On a toy boxing robot whose upper body spins, this piece is the armoured chest, the first thing an opponent's fist meets, at up to 15 N. Heights are from the floor and distances forward from the spin axis. The torso's flat front lies at 19 mm and has two round sockets, 3 mm in diameter and 3 mm deep, 8 mm to each side at a height of 91 mm. Below the chest a fixed badge rises from the base to 73.5 mm and, above 70 mm, comes no nearer to the axis than 30.4 mm; the plate has to swing past it at every turn. It should cover most of the chest between 70 and 105 mm and show no fixings. Yearly need: 200,000.

A shell of 1.2 mm ABS, moulded, covers an area 54 mm wide and 33 mm high. It is made of flat facets: the middle 26 mm is straight across and the sides sweep back, so that a fist tends to slide off.

The badge sets the lower edge. The plate's middle reaches 28.7 mm from the axis at a height of about 90 mm, where nothing stands in its way. Below 77 mm its last facet falls back steeply. At the badge's inner edge, 72.6 mm up, the plate's outermost corner swings at about 29.2 mm, over 1 mm clear.

Two pegs on the inside are cemented into the torso's sockets, 2.9 mm in 3 mm to leave room for the glue, and no screw shows in front. Each peg has a 3.7 mm shoulder that lands on the torso and carries a blow straight into it, while the plate's rim stays 0.5 mm off.

The face would sink wherever the plastic behind it is thick: over solid pegs, 4 mm across where they meet the 1.2 mm skin, and at the two upper corners, which would be solid blocks over 4 mm thick. So each peg is cored from its end down to the skin with a 1.6 mm pin, 11 mm deep, and the hollow runs up into the corners and leaves side walls of 1.5 mm. The bore takes a sixth of the section at the shoulder and 30% of the 2.9 mm end's, but none of the ring that lands on the torso; 15 N on one peg alone presses that ring with 4 MPa, which is little for ABS.

Each peg still meets the skin with a 1.3 mm wall, and the raised pads at the corners are 1.9 mm thick. That is enough for faint dips, and a fine grain on the face hides them. The face looks out of the mould, so the grain needs no extra draft.

The lower edge is still too thick: its two tips are solid, about 3 mm through, and will dip more than a fine grain hides. Before the mould is made, carry the hollow down into them too, and leave side walls of 1.5 mm there as well.

CAD program (FreeCAD, mm):

```python
"""Chest plate, with a fine grain on its face."""

import math
import FreeCAD as App
import Part
from FreeCAD import Vector

SKIN = 1.2
DRAFT = 1
GLUE_GAP = 0.1
TRUNK_DEPTH = 19
PLATE_PEGS, PEG = [(s * 8, 91) for s in (1, -1)], 3
PEG_CORE, CORE_DRAFT = (1.6, 11), 0.6  # diameter and depth of the pegs' bores, which end at the skin
PLATE_OUTLINE = [(6, 77.3), (7, 76), (13.3, 75.3), (15, 71), (17.8, 70.8, 1), (24.8, 81.5, 6), (27, 87.6, 0.8), (21.3, 92, 7), (20, 103.6, 1.5), (15.3, 103.6, 1), (14.3, 101)]
PLATE_LINE = [(-10, 68), (-21.1, 68), (-27, 77.5), (-28.7, 90.5, 2), (-24.5, 105), (-10, 105)]  # its lowest facet falls back to swing clear of the badge
PLATE_FLAT, PLATE_SWEEP, PLATE_BACK = 13, 4.6, -19.5


def tan(angle):
    return math.tan(math.radians(angle))


def front(y):
    """Sketched in x and z, looking out toward -y."""
    return App.Placement(Vector(0, y, 0), App.Rotation(Vector(1, 0, 0), 90))


def side(x):
    """Sketched in y and z, looking out toward +x."""
    return App.Placement(Vector(x, 0, 0), App.Rotation(Vector(1, 1, 1), 120))


def flipped(corners):
    return [(-c[0], *c[1:]) for c in reversed(corners)]


def both(corners):
    """A symmetric outline from its right half."""
    return corners + flipped(corners)


def sketch(plane, corners, inset=0):
    """An outline of corners (u, v) or (u, v, radius), drawn inset inside its lines."""
    points = [Vector(c[0], c[1], 0) for c in corners]
    turn = math.copysign(1, sum(a.cross(b).z for a, b in zip(points, points[1:] + points[:1])))
    runs = []
    for k, corner in enumerate(corners):
        u = (points[k] - points[k - 1]).normalize()
        v = (points[(k + 1) % len(points)] - points[k]).normalize()
        at = points[k] + Vector(-u.y - v.y, u.x + v.x, 0) * (turn * inset / (1 + u.dot(v)))
        if len(corner) > 2:
            r = max(corner[2] - inset * math.copysign(1, turn * u.cross(v).z), 0.25)
            half = math.acos(u.dot(v)) / 2
            run = [at - u * (r * math.tan(half)), at + (v - u).normalize() * (r * (1 / math.cos(half) - 1)), at + v * (r * math.tan(half))]
        else:
            run = [at]
        runs.append([plane.multVec(p) for p in run])
    edges = []
    for run, following in zip(runs, runs[1:] + runs[:1]):
        if len(run) > 1:
            edges.append(Part.Arc(*run).toShape())
        edges.append(Part.LineSegment(run[-1], following[0]).toShape())
    return Part.Wire(edges)


def pad(y, corners, height, draft, inset=0):
    """An outline extruded from y toward -y, narrowing by draft."""
    return Part.makeLoft([sketch(front(y), corners, inset), sketch(front(y - height), corners, inset + height * tan(draft))], True, True)


def bosses(y, spots, d, height, draft=0):
    """Round bosses of diameter d from y toward -y, narrowing by draft."""
    out = Vector(0, -math.copysign(1, height), 0)
    height = abs(height)
    seats = [Vector(x, y, z) for x, z in spots]
    if draft:
        return [Part.makeCone(d / 2, d / 2 - height * tan(draft), height, s, out) for s in seats]
    return [Part.makeCylinder(d / 2, height, s, out) for s in seats]


def plate_face(inset=0):
    """The chest's facets: flat across the middle, swept back at the sides."""
    stations = [(-28, PLATE_SWEEP), (-PLATE_FLAT, 0), (PLATE_FLAT, 0), (28, PLATE_SWEEP)]
    return Part.makeLoft([sketch(side(x), [(y + back, *rest) for y, *rest in PLATE_LINE], inset) for x, back in stations], True, True)


PLATE_ROOM = both([(6, 78.9), (14.5, 77), (16.8, 73.4), (23.3, 82.2), (24.9, 87.2), (19.8, 91.2), (18.8, 102.3), (16.2, 102.3), (15.1, 99.4)])  # runs up into the upper corners


def plate_pegs(reach):
    """Two pegs that are cemented into the torso."""
    return bosses(-TRUNK_DEPTH, PLATE_PEGS, PEG + 0.7, reach, -DRAFT) + bosses(-TRUNK_DEPTH, PLATE_PEGS, PEG - GLUE_GAP, -2.9)


# raised pads at the plate's upper corners
corners = [(13.2, 89, 1), (20, 92), (20.5, 104.5), (13.2, 104.5)]
raised_face = plate_face().translated(Vector(0, -0.8, 0))
shoulders = [pad(-15, outline, 16, DRAFT).common(raised_face) for outline in (corners, flipped(corners))]

room = pad(PLATE_BACK, PLATE_ROOM, 10, 2).common(plate_face(SKIN))

plate = plate_face().multiFuse(shoulders).removeSplitter()
plate = plate.common(pad(PLATE_BACK, both(PLATE_OUTLINE), 12, 2, -0.2))
plate = plate.cut(room)
plate = plate.multiFuse(plate_pegs(8.6)).removeSplitter()
for core in bosses(2.9 - TRUNK_DEPTH, PLATE_PEGS, *PEG_CORE, CORE_DRAFT):  # cored, so that the face doesn't sink
    plate = plate.cut(core)

result = plate
Part.show(result)
```
